- The fixed half of a telescoping sawhorse leg; four per horse, 200,000 a year.
- Datum: the M8 bolt on which it swings, 13 degrees out and 15 in, clamped between two flat plates.
- Above the bolt there is 14.9 mm of room, through the whole swing.
- A steel channel, 22.8 x 22.5 mm, slides inside with 0.4 to 1 mm of play. Fully out, its top end is 378 mm below the bolt, and at least 70 mm must stay guided.
- A locking tooth reaches the channel from outside, 465 mm below the bolt and lower.
- A 4 mm wide sprung nose on the channel must catch 442.5 mm below the bolt, on the lock's side.
- The lock's mount and a brace stud with a 17 mm base are welded on that same side.
- Load: 475 N along the leg, 710 N for proof. On a slippery floor, up to 45 N across it at the foot, 907 mm down.

A stock square tube guides the channel, keeps it from turning, and gives flat faces for the plates and the welded parts. At 25.4 mm with a 1 mm wall the bore is 23.4 mm, which leaves 0.6 mm of play one way and 0.9 mm the other.

It ends 461 mm below the bolt: 83 mm of guidance at full reach, and still above the locking tooth. At the top it stands 11.5 mm over the bolt, so its corners stay within 14.4 mm as the leg swings.

The bolt hole is 8.3 mm, close on M8, because its play adds to the splay. It is also the weakest section: 45 N × 907 mm over about 540 mm³ is 76 MPa, far under the yield of S355. One more 8.3 mm hole, through the lock's side only, catches the nose.

The tube is sawn and drilled in a jig, with its seam on the side away from the lock. Stock tube has a weld bead inside, often 0.5 mm high, which would take most of the play on any other side; there it runs in the channel's open side. After welding it is powder coated with the bore plugged, since paint inside, about 0.1 mm a face, would cut the 0.6 mm of play to the bare 0.4 mm. The bare bore can rust, which I accept.

The model, in CadQuery:

```python
"""Upper leg. Origin on the leg bolt; -y is the face that carries the lock and the brace stud, and has the hole for the channel's nose."""

import cadquery as cq

M8_CLOSE = 8.3
TUBE, TUBE_R, TUBE_END = 25.4, 2, 461  # its end: below the leg bolt
TUBE_WALL, TUBE_TOP = 1, 11.5
AXLE_DROP = 442.5

leg = (
    cq.Workplane("XY", origin=(0, 0, TUBE_TOP))
    .rect(TUBE, TUBE)
    .extrude(-TUBE_TOP - TUBE_END)
    .edges("|Z")
    .fillet(TUBE_R)
    .faces("|Z")
    .shell(-TUBE_WALL)
)
bolt_hole = cq.Workplane("XZ").circle(M8_CLOSE / 2).extrude(TUBE, both=True)
axle_hole = (
    cq.Workplane("XZ", origin=(0, -TUBE / 2, -AXLE_DROP))
    .circle(M8_CLOSE / 2)
    .extrude(-TUBE / 2)
)

result = leg.cut(bolt_hole).cut(axle_hole)
```
